- Links a sprung castor's carrier to the end of an anti-roll bar, so that the bar feels the castor rise and fall.
- The bar's end is round, 20 mm across, level and crosswise to the truck, with a straight part 40 mm long. Its axis is 25 mm above the carrier's flat top; take that axis as datum.
- The carrier is 12 mm steel plate. Screw ends stand out of it 42 mm ahead of and behind the datum.
- The bar swings on a 110 mm arm, so over 8 mm of travel its end also shifts 0.3 mm fore and aft, and it turns slightly.
- The bar goes in level from the front, after the carrier is mounted.
- Load: up to 2.3 kN, up or down. Little play is allowed. Floor dust.
- Two per truck, 400 a year.

A closed eye couldn't accept the bar from the front, and would bind as the end shifts. An open slot does both jobs. It is 20.3 high, for 0.3 of play on the bar, and faces forwards. It runs 12 past the bar's axis, which leaves 2 behind the bar for the shift.

The piece is laser-cut from 15 mm S355, 46 long and 50 high, with its lower edge welded to the carrier. That puts the slot's middle 25 above the plate, and the piece stays between the screw ends.

Each prong is nearly 15 deep. At 2.3 kN on a 12 mm lever it sees about 50 MPa. The back of the slot, nearly 16 thick, sees more: 73 MPa from bending on a 20 mm lever and 10 from the pull, 83 in all. S355 yields at 355, so wear decides before strength; the bar's end runs greased. Radii of 8 in the slot's inner corners keep them from starting cracks.

The model, in FreeCAD:

```python
"""Roll bar fork, drawn lying on its side: the bar's axis is the Z axis, X runs rearwards and Y up."""

import FreeCAD as App
import Part
from FreeCAD import Vector

SHIM_T = 2
CASTOR_H = 160
CARRIER_T = 12
CASTOR_SHIMS = 3
CARRIER_Z = CASTOR_H + CASTOR_SHIMS * SHIM_T
SPRING_Z = CARRIER_Z + CARRIER_T
ROLL_D = 20
ROLL_Z = 203
ROLL_PLAY = 0.3
ROLL_FORK_T = 15


def outline(*corners, height):
    """A polygon extruded to height; a third number rounds that corner."""
    points = [Vector(c[0], c[1], 0) for c in corners]
    solid = Part.Face(Part.makePolygon(points + points[:1])).extrude(Vector(0, 0, height))
    for x, y, r in (c for c in corners if len(c) == 3):
        middle = Vector(x, y, height / 2)
        solid = solid.makeFillet(r, [e for e in solid.Edges if e.CenterOfMass.distanceToPoint(middle) < 0.001])
    return solid


half, slot = ROLL_Z - SPRING_Z, (ROLL_D + ROLL_PLAY) / 2
fork = outline(
    (-18, -half), (28, -half), (28, half, 8), (-18, half, 4),
    (-18, slot, 3), (slot + 2, slot, 8), (slot + 2, -slot, 8), (-18, -slot, 3),
    height=ROLL_FORK_T,
)

result = fork
Part.show(result)
```
